A robot's balancer holds nested compression springs in a closed can. The middle spring is slender and would bow against the outer one. Design the guide between them.

- Datum: the can end's inner face, z = 0.
- The outer spring's inside is 160 mm. The middle spring's outside is 146 mm.
- A spigot on the can end, 151.1 mm across and 10 mm tall, locates the guide.
- A steel ring under the outer spring can hold the guide down. Its bore is 157.2 mm, with a recess at z = 0, 165.2 mm across and 3.2 mm deep.
- The piston comes to z = 334 in normal travel, and to 307 if the arm overruns.
- The springs slide along the guide on every cycle, up to 80 C, with little grease.
- One per robot, 500 a year.

Steel coils rub here with little grease, so I choose acetal, which slides well when dry. At this volume it is turned from extruded tube, with no mould.

The gap between the springs is 7 mm in radius. A tube of 150 mm bore and 156 mm outside leaves 2 mm to each spring and a 3 mm wall. It is 300 mm long, which covers most of the compressed spring and still clears the piston by 7 mm in an overrun. The free end is chamfered so that coils don't catch on it.

At the foot the bore opens to 151.5 mm for 16 mm and slips over the spigot with 0.4 mm of play. A flange 164 mm across and 3 mm thick lies in the steel ring's recess, so the outer spring traps it without squeezing it. Warmed by 60 K, the flange grows about 1.1 mm. The recess allows 1.2 mm.

The part in CadQuery (millimetres):

```python
"""Outer sleeve."""

import cadquery as cq

LEAD = 1
OUTER_SLEEVE = (150, 156, 300)  # bore, outer, width
SLEEVE_SEAT = (1.5, 16)
SLEEVE_FLANGE = (8, 3)


def spring_sleeve(bore, outer, length):
    seat, depth, rim, thick = bore + SLEEVE_SEAT[0], SLEEVE_SEAT[1], outer + SLEEVE_FLANGE[0], SLEEVE_FLANGE[1]
    return (
        cq.Workplane("XZ")
        .polyline([
            (seat / 2, 0.5),
            (seat / 2 + 0.5, 0),
            (rim / 2, 0),
            (rim / 2, thick),
            (outer / 2, thick),
            (outer / 2, length - LEAD),
            (outer / 2 - LEAD, length),
            (bore / 2 + LEAD, length),
            (bore / 2, length - LEAD),
            (bore / 2, depth),
            (seat / 2, depth),
        ])
        .close()
        .revolve(360, (0, 0), (0, 1))
    )


result = spring_sleeve(*OUTER_SLEEVE)
```
